At the foot of each lift screw in a rack-carrying robot, this piece holds the screw down in its bearing. The bearing's inner ring is 10 mm in the bore, with a 0.5 mm chamfer, and 16.4 mm outside. The screw's end stops 0.5 mm inside the ring's lower face and has an M4 thread, 9 mm deep. A fixed plate lies 3.5 mm below that face and must not be touched by anything that turns. If the lift runs onto its lower stop, the screw pulls upwards with up to 2,500 N. Four per robot make 400 a year, for a dry clean room.

Height is the problem: washer and screw head together have 3.5 mm. I make the disc 2.8 mm thick and countersink it for an M4 screw, whose head ends flush and leaves 0.7 mm to the plate.

Its diameter is 15 mm, so it bears on the inner ring only and stays clear of the seal. The contact runs from 11 mm, where the ring's chamfer ends, to 15 mm: 82 mm², or 31 MPa at 2,500 N. Shear at the ring's bore is 2,500 / (π × 10 × 2.8) = 28 MPa. Because the screw ends 0.5 mm short, the disc clamps the ring and not the screw's end.

It is turned, drilled, countersunk and parted from 303 stainless bar, which cuts well and needs no plating. The parted side is faced, since it bears on the ring. Only the lower rim is chamfered.

The model, in build123d:

```python
"""End washer."""

from functools import cache
from build123d import *

END_WASHER_D = 15
END_WASHER_T = 2.8
CLEAR = {3: 3.4, 4: 4.5, 5: 5.5, 6: 6.6, 8: 9}
SUNK_HEAD = {4: 9, 6: 13.4}  # ISO 10642


def contour(start, lands, inside=False, edge=0.5):
    """(diameter, z) along a turned piece; each land is (diameter, z where it ends), and corners that stand out are chamfered."""
    points, way = [], 1 if inside else -1
    for k, (d, end) in enumerate(lands):
        first, last = (d > 0 and (not 0 <= j < len(lands) or (lands[j][0] - d) * way >= 3 * edge) for j in (k - 1, k + 1))
        points += [(d + 2 * edge * way, start), (d, start + edge)] if first else [(d, start)]
        points += [(d, end - edge), (d + 2 * edge * way, end)] if last else [(d, end)]
        start = end
    return points


def half_section(outside, inside=None):
    """The sketch that is revolved about z."""
    points = outside + (inside or [(0, outside[0][1]), (0, outside[-1][1])])[::-1]
    return Face(Wire.make_polygon([(d / 2, 0, z) for d, z in points]))


def disc_outline(d, thick):
    return contour(0, [(d, thick)], edge=0.3)[:-2] + [(d, thick)]


def countersink(d, thick):
    return [(SUNK_HEAD[d], 0), (CLEAR[d], (SUNK_HEAD[d] - CLEAR[d]) / 2), (CLEAR[d], thick)]


@cache
def make_end_washer():
    """Takes the screw's pull when the lift runs onto its lower stops. z = 0 is the countersunk lower face; the upper face, at 2.8, bears on the ring."""
    with BuildPart() as washer:
        revolve(half_section(disc_outline(END_WASHER_D, END_WASHER_T), countersink(4, END_WASHER_T)), Axis.Z)
    return washer.part


result = make_end_washer()
```
